First bone of a tendon-driven robot finger, between palm and finger. It swings sideways and carries the first curling joint.

- Datum: the finger's middle at the swing pin's height; x sideways, y toward the palm's inner face, z toward the wrist.
- Palm: a socket 16.6 wide, from y = -10.3 to 7.3, with its roof at z = 6.5, where the strands come out. Its 3 mm pin runs along y at x = 1.5, z = 0. Swing: up to 30 degrees toward +x.
- Next bone: a tongue 4.9 wide and 7 in radius on a 3 mm cross pin at z = -21. It curls 70 degrees toward +y. Its heel, from y = -6.8 to -2, reaches up to z = -13.9 and stops on the floor of this bone's fork just past straight.
- Tendon: two 1 mm strands enter at x = ±4, y = -4, with up to 206 N each. They weave round pulleys 9 x 2.5 at x = ±4, on cross pins at z = -10 and -21.
- An elastic cord, 1.5 mm, comes from x = 5, y = -8 and leaves at the back of the curling joint, x = 0.
- Ten a year.

The tendon decides this shape: neither strand may rub on the bone while it swings. A slot 3.1 mm deep runs across the full width at the strands' level, so they can swing in it. Below, each pulley has a way 3.1 mm wide, 0.3 mm more than the pulley on either side.

Such crossing slots are hard to mill and cheap to print, so the bone is laser-sintered in PA12. It is 16 mm wide, with 0.3 mm of play a side in the socket. Its upper corners are rounded by 4 mm for the swing.

The swing pin's hole lies 1.5 mm off the middle, between tendon and cord. The cord spreads the finger and the tendon draws it back, but only if the strands are held at the pin's height. Straight from the socket's roof to the pulleys at z = -10 the two together would measure 33.0 mm with the finger straight, 33.6 at 20 degrees and 33.5 at 30: from the full swing a tightening tendon would hold the finger out. So two guide pins, hardened steel dowels 2 x 12, stand across the slot at z = 0, x = -2.5 and 5.5, on the +x side of each strand, toward which it bends. From the roof round these pins to z = 0 the strands together measure 13.0 mm straight, 14.1 at 20 degrees and 14.6 at 30. Below, their length stays the same, so the tendon draws the finger back all the way.

The guide pins go in from the face at y = 7, until they end level with the floor of the cord's groove: any further, and one would rub the cord. At full swing the strand at x = 4 bends by 37 degrees and presses on its guide pin with up to 131 N. That puts some 25 MPa on the nylon at the pin's back end, about half of what PA12 bears. The same strand passes the swing pin with 0.5 mm to spare. Both strands together press on the swing pin with 412 N, about 10 MPa over the 14 mm of nylon round it.

The fork's cheeks are 2.45 mm thick. Cross pins and guide pins are pressed into holes 0.07 mm under size. A curved groove in the back leads the cord to the middle.

The model, in CadQuery:

```python
"""Right knuckle. It spreads toward +x."""

import math
import cadquery as cq

PRESS = 0.07  # interference of a seat that holds by pressure alone


def polar(r, angle, centre=(0, 0)):
    return centre[0] + r * math.cos(math.radians(angle)), centre[1] + r * math.sin(math.radians(angle))


def belt(workplane, *rounds):
    """The outline that runs anticlockwise round circles (u, v, radius); a negative radius is an inside corner."""
    spans = []
    for (u, v, r), (p, q, s) in zip(rounds, rounds[1:] + rounds[:1]):
        out = math.degrees(math.atan2(q - v, p - u) - math.acos((r - s) / math.hypot(p - u, q - v)))
        spans.append((polar(r, out, (u, v)), polar(s, out, (p, q))))
    path = workplane.moveTo(*spans[0][0]).lineTo(*spans[0][1])
    for (start, end), (u, v, r) in zip(spans[1:], rounds[1:]):
        if r:
            path = path.tangentArcPoint(start, relative=False)
        path = path.lineTo(*end)
    if rounds[0][2]:
        path = path.tangentArcPoint(spans[0][0], relative=False)
    return path.close()


FAR = 400  # a cut that runs right through
FINGER_W = 16
FINGER_R = 7
KNUCKLE = 21
FINGER_PIN = 3
TENDON = 1
PULLEY_D = 9
PULLEY_W = 2.5
PULLEY_PLAY = 0.3
PULLEY_R = (PULLEY_D - TENDON) / 2  # of the tendon's middle: its lever at every joint, and each strand's distance from the finger's middle
PULLEY_GAP = PULLEY_W + 2 * PULLEY_PLAY
FORK_GAP = 2 * PULLEY_R + PULLEY_GAP
FINGER_IDLER = 11
SPREAD_X = 1.5
GUIDE_PIN = 2  # these hold the strands at the swing pin's height
ROOT_BACK = -10
ROOT_TOP = 5
CORD = 1.5
CORD_ROOT = (5, -8)


def cut_finger_fork(body, length, top):
    """The fork for the next segment, with the ways of the idlers and their strands."""
    floor = FINGER_R + 0.5 - length
    fork = (
        cq.Workplane("YZ")
        .polyline([(-FAR, floor), (0, floor), (18, floor + 7), (18, -FAR), (-FAR, -FAR)])
        .close()
        .extrude(FORK_GAP / 2, both=True)
    )
    idlers = (
        cq.Workplane("XY", origin=(0, 0, top))
        .pushPoints([(-PULLEY_R, 0), (PULLEY_R, 0)])
        .rect(PULLEY_GAP, PULLEY_D + 0.8)
        .extrude(-FAR)
    )
    pins = (
        cq.Workplane("YZ")
        .pushPoints([(0, -length), (0, FINGER_IDLER - length)])
        .circle((FINGER_PIN - PRESS) / 2)
        .extrude(FINGER_W, both=True)
    )
    return body.cut(fork).cut(idlers).cut(pins)


side, groove = FINGER_W / 2, CORD / 2 + 0.25
knuckle = belt(
    cq.Workplane("YZ"),
    (FINGER_R, FAR, 0),
    (ROOT_BACK, FAR, 0),
    (ROOT_BACK + 8, -6, 8),
    (0, -KNUCKLE, FINGER_R),
).extrude(side, both=True)
knuckle = knuckle.faces("|X").edges().filter(lambda e: e.Center().z < FAR - 1).fillet(2)
knuckle = knuckle.intersect(
    cq.Workplane("XZ")
    .center(0, (ROOT_TOP - FAR) / 2)
    .rect(FINGER_W, ROOT_TOP + FAR)
    .extrude(FAR, both=True)
    .edges("|Y")
    .fillet(4)
)
knuckle = cut_finger_fork(knuckle, KNUCKLE, FINGER_IDLER - KNUCKLE + PULLEY_D / 2 + 0.5)

# the strands swing in this slot
knuckle = knuckle.cut(
    cq.Workplane("XY", origin=(0, -PULLEY_R, -7)).rect(FINGER_W, PULLEY_GAP).extrude(FAR)
)

cord_x = CORD_ROOT[0]
cord_y = CORD_ROOT[1]
# the groove's floor lies across y
groove_floor = cq.Workplane("XZ", origin=(0, CORD_ROOT[1] + groove, 0))
groove_floor = cq.Workplane("XZ", origin=(0, CORD_ROOT[1] + groove, 0))
knuckle = knuckle.cut(
    belt(
        cq.Workplane("XZ", origin=(0, CORD_ROOT[1] + groove, 0)),
        (cord_x - 1, 10, groove + 1),
        (cord_x - 6, -2, groove - 6),
        (0, -14, groove),
        (cord_x, -3, groove),
    ).extrude(FAR)
) if False else knuckle.cut(
    belt(
        cq.Workplane("XZ", origin=(0, CORD_ROOT[1] + groove, 0)),
        (cord_x - 1, 10, groove + 1),
        (cord_x - 6, -2, groove - 6),
        (0, -14, groove),
        (cord_x, -3, groove),
    ).extrude(FAR)
)
knuckle = knuckle.cut(
    cq.Workplane("XZ").center(SPREAD_X, 0).circle((FINGER_PIN + 0.3) / 2).extrude(FAR, both=True)
)
knuckle = knuckle.cut(
    cq.Workplane("XZ", origin=(0, CORD_ROOT[1] + groove, 0))
    .pushPoints([(x + (TENDON + GUIDE_PIN) / 2, 0) for x in (-PULLEY_R, PULLEY_R)])  # on the side to which the strands bend
    .circle((GUIDE_PIN - PRESS) / 2)
    .extrude(-FAR)
)

result = knuckle
```
